One wall of a clear, airtight cabinet, 457.2 mm high, guides four removable shelves and carries three door latches; 1,000 are needed a year. From the front edge (y = 0, where a gasket seals) and the underside (z = 0), acrylic floor and top meet its inner face at z = 0 to 9.5 and 447.7 to 457.2, the back meets it at y = 285.8 with M2.5 screws every 101.6 mm from z = 25.4, and M2.5 × 14 screws with 4.5 × 2.5 heads pass through it into the floor at y = 38.9, 142.9 and 246.9, z = 4.75. Shelves 291.5 wide, 6.35 thick (7.4 at most) and loaded to 45 N slide between this wall and its opposite, 285.8 away, at six or more levels with 40 mm dishes between them and a 25.4 mm tray below; each latch pulls forward with up to 145 N on M3 × 6 screws through 1 mm plate at y = 12, 19 and 26, z = 76.2, 228.6 and 381.

Shelf guides, screw threads and a sealing edge all share one wall. It is routed from 9.5 mm cast acrylic, which cements to its neighbours, and annealed before cementing.

Seven grooves start 41.5 mm up, which clears the tray, and follow every 51 mm, which leaves 44.6 mm between shelves. Each is 7.5 mm wide, so the thickest sheet still slides. At 3.5 mm deep they leave 6 mm of wall, and a shelf pushed fully to one side still rests on 2.2 mm at the other. Roots are rounded to 0.5 mm against cracking. The mouths open to 9.5 mm to lead the shelf in.

The latch holes are blind, 6.5 mm deep, and leave 3 mm of wall, so no air leaks. They lie clear of the grooves. The M3 × 6 screws engage 5 mm. Counterbores 2.6 mm deep take the floor screws' heads flush on a flat seat. The upper outer edge is rounded to 10 mm.

CAD program (FreeCAD, mm):

```python
"""Left side."""

import math

import FreeCAD as App
import Part
from FreeCAD import Vector

HEIGHT, WIDTH, WALL = 457.2, 304.8, 9.5
INSIDE = WIDTH - 2 * WALL  # clear width and depth
CORNER_R = 10  # the sides are grooved flat and rounded above, and the top is cemented between them instead of bent
GROOVE_W, GROOVE_DEPTH, GROOVE_R = 7.5, 3.5, 0.5  # takes 1/4 in cast sheet at its thickest, 7.4
LEAD_IN, LEAD_L = 1, 4  # on each flank of a groove's mouth
GROOVE_FIRST, GROOVE_PITCH, GROOVES = 41.5, 51, 7
GROOVE_ZS = [GROOVE_FIRST + GROOVE_PITCH * i for i in range(GROOVES)]  # their lower faces
LATCH_PITCH = 152.4
LATCH_ZS = [HEIGHT / 2 + LATCH_PITCH * i for i in (1, 0, -1)]
RIVET_Y = 5
BASE_SCREWS = (7, 14, 21)
M25, M25_CORE, M25_CLEAR = 2.5, 2.05, 2.9
SINK_D, SINK_DEPTH = 5.5, 2.6  # DIN 974-1: a flat seat for the flush heads, which cannot wedge the acrylic
M3 = 3
M3_CORE = 2.5
FACE_HOLE, EDGE_HOLE = (5.75, 6.5), (9.5, 11)  # depths of thread and drill, blind so that no air leaks, flat-bottomed in faces
FLOOR_PITCH, BACK_PITCH = 104, 101.6
FLOOR_SCREW_YS = [INSIDE / 2 + FLOOR_PITCH * i for i in (-1, 0, 1)]
BACK_SIDE_SCREWS = [(-(WIDTH - WALL) / 2, HEIGHT / 2 + BACK_PITCH * i) for i in range(-2, 3)]
SIDE_FLOOR_HOLES = [Vector(-WIDTH / 2, y, WALL / 2) for y in FLOOR_SCREW_YS]
SIDE_BACK_HOLES = [Vector(x, INSIDE, z) for x, z in BACK_SIDE_SCREWS]
LATCH_HOLES = [Vector(-WIDTH / 2, RIVET_Y + y, z) for z in LATCH_ZS for y in BASE_SCREWS]


def arch(width, height, radius):
    """An outline that is square below and rounded above."""
    x, z = width / 2 - radius, height - radius  # centre of the right corner
    m = radius * math.sqrt(0.5)
    right, left = Vector(width / 2, 0, 0), Vector(-width / 2, 0, 0)
    right_start, right_end = Vector(width / 2, 0, z), Vector(x, 0, height)
    left_start, left_end = Vector(-x, 0, height), Vector(-width / 2, 0, z)
    curves = [
        Part.LineSegment(left, right),
        Part.LineSegment(right, right_start),
        Part.Arc(right_start, Vector(x + m, 0, z + m), right_end),
        Part.LineSegment(right_end, left_start),
        Part.Arc(left_start, Vector(-x - m, 0, z + m), left_end),
        Part.LineSegment(left_end, left),
    ]
    return Part.Face(Part.Wire([c.toShape() for c in curves]))


def tapped_hole(mouth, direction, thread, drill, d=M25, core=M25_CORE):
    return Part.makeCylinder(d / 2, thread, mouth, direction).fuse(
        Part.makeCylinder(core / 2, drill, mouth, direction))


def sunk_hole(mouth, direction):
    return Part.makeCylinder(SINK_D / 2, SINK_DEPTH, mouth, direction).fuse(
        Part.makeCylinder(M25_CLEAR / 2, WALL, mouth, direction))


def groove_plan():
    """A shelf groove along y, with its flared mouth at 0; it runs out past both ends of the side."""
    flank = [(-LEAD_L, GROOVE_W / 2 + 2 * LEAD_IN), (LEAD_L, GROOVE_W / 2), (INSIDE + LEAD_L, GROOVE_W / 2)]
    return [(y, -z) for y, z in flank] + flank[::-1]


points = [Vector(-GROOVE_DEPTH, y, z) for y, z in groove_plan()]
groove = Part.Face(Part.makePolygon(points + points[:1])).extrude(Vector(2 * GROOVE_DEPTH, 0, 0))
# all edges but those along x
groove = groove.makeFillet(GROOVE_R, [e for e in groove.Edges if e.BoundBox.XLength < GROOVE_DEPTH])

wall = arch(WIDTH, HEIGHT, CORNER_R).extrude(Vector(0, INSIDE, 0))
wall = wall.common(Part.makeBox(WALL, INSIDE, HEIGHT, Vector(-WIDTH / 2, 0, 0)))
wall = wall.cut([groove.translated(Vector(-INSIDE / 2, 0, z + GROOVE_W / 2)) for z in GROOVE_ZS])

inward, forward = Vector(1, 0, 0), Vector(0, -1, 0)
holes = [sunk_hole(p, inward) for p in SIDE_FLOOR_HOLES]
holes += [tapped_hole(p, forward, *EDGE_HOLE) for p in SIDE_BACK_HOLES]
holes += [tapped_hole(p, inward, *FACE_HOLE, M3, M3_CORE) for p in LATCH_HOLES]

result = wall.cut(holes).removeSplitter()
Part.show(result)
```
